Three AAA cells in series power a small instrument. At each end of the chain a contact takes the current, under 0.1 A, through the floor of the cells' well to a wire. The same part serves both ends: at one it touches a cell's plus cap, at the other it carries a coil spring for the minus pole.

Datum: the cell's axis; heights up from it, the floor below.
- Slot in the well's end: 0.6 mm thick and 9.5 wide at mid-height, open at the top, its bottom at −5.3.
- Floor opening: 3.0 x 1.0 mm, on the axis's line; floor underside at −6.7.
- Plus cap: ø3.7. Spring: 2.9 mm inside diameter, soldered on.
- Cell force: about 4.5 N.
- It must stay put when cells are changed, with no fastener.
- 200,000 a year.

A flat plate does every job here, so it is stamped from 0.4 mm steel in a progressive die and nickel plated for contact and soldering. It drops into the slot from above.

The plate is 9.2 mm wide and 7.5 high. A barb on each edge widens it to 9.9 mm, about 0.2 mm a side more than the slot. The barbs slope on the way in and are square behind, so they bite when the plate is pulled back.

In line with the cell a pip is pressed out, 0.7 mm high and 1.4 across its top. At the plus end it touches the cap at a definite place. At the minus end its 2.8 mm base centres the spring for soldering. That is why one shape serves both ends.

A tail 2.6 mm wide passes through the floor and ends at −9.8, about 3 mm below it. A 1 mm eye there holds the wire while it is soldered.

The model, in OpenSCAD:

```openscad
// Cell terminal, drawn lying flat: y is the height from the cell's axis, and z points toward the cell.

$fn = 96;

CELL_PITCH = 10.8;
CELL_Z = 8;
WELL_FLOOR = 2.7;
PLATE_T = 0.4;
PLATE_W = 9.2;
PLATE_YS = [WELL_FLOOR - CELL_Z, 2.2];
PLATE_R = 0.15;
PIP_D = 1.4;
PIP_H = 0.7;
TAIL = [2.6, 4.5];
BARB = 0.35;
BARB_YS = [-3.6, -2.2, -1.7];
TAIL_EYE = [0, PLATE_YS[0] - TAIL[1] + 1.3];
eps = 0.01;

// A barb on each edge bites into the slot; a terminal has a tail through the floor.
function plate_corners(cells) =
    let (
        half = (PLATE_W + (cells - 1) * CELL_PITCH) / 2,
        low = PLATE_YS[0],
        high = PLATE_YS[1],
        tail = cells == 1 ? [[TAIL[0] / 2, low - TAIL[1]], [TAIL[0] / 2, low]] : [],
        side = concat(tail, [
            [half, low],
            [half, BARB_YS[0]],
            [half + BARB, BARB_YS[1]],
            [half + BARB, BARB_YS[2]],
            [half, BARB_YS[2]],
            [half, high]
        ])
    )
    concat(side, [for (i = [len(side) - 1 : -1 : 0]) [-side[i][0], side[i][1]]]);

cells = 1;

module outline() {
    // outer corners, then inner ones
    offset(r = PLATE_R) offset(delta = -PLATE_R)
        offset(r = -PLATE_R) offset(delta = PLATE_R)
            polygon(plate_corners(cells));
}

// a pip at each cell, its 45 degree flank carried on eps below its base
module pips() {
    for (i = [0 : cells - 1])
        translate([(i - (cells - 1) / 2) * CELL_PITCH, 0, -eps])
            cylinder(h = PIP_H + eps, r1 = PIP_D / 2 + PIP_H + eps, r2 = PIP_D / 2);
}

module plate() {
    difference() {
        union() {
            linear_extrude(PLATE_T) outline();
            translate([0, 0, PLATE_T]) pips();
        }
        pips();
        if (cells == 1)
            translate([TAIL_EYE[0], TAIL_EYE[1], -eps])
                cylinder(h = PLATE_T + 2 * eps, r = 0.5);
    }
}

plate();
```
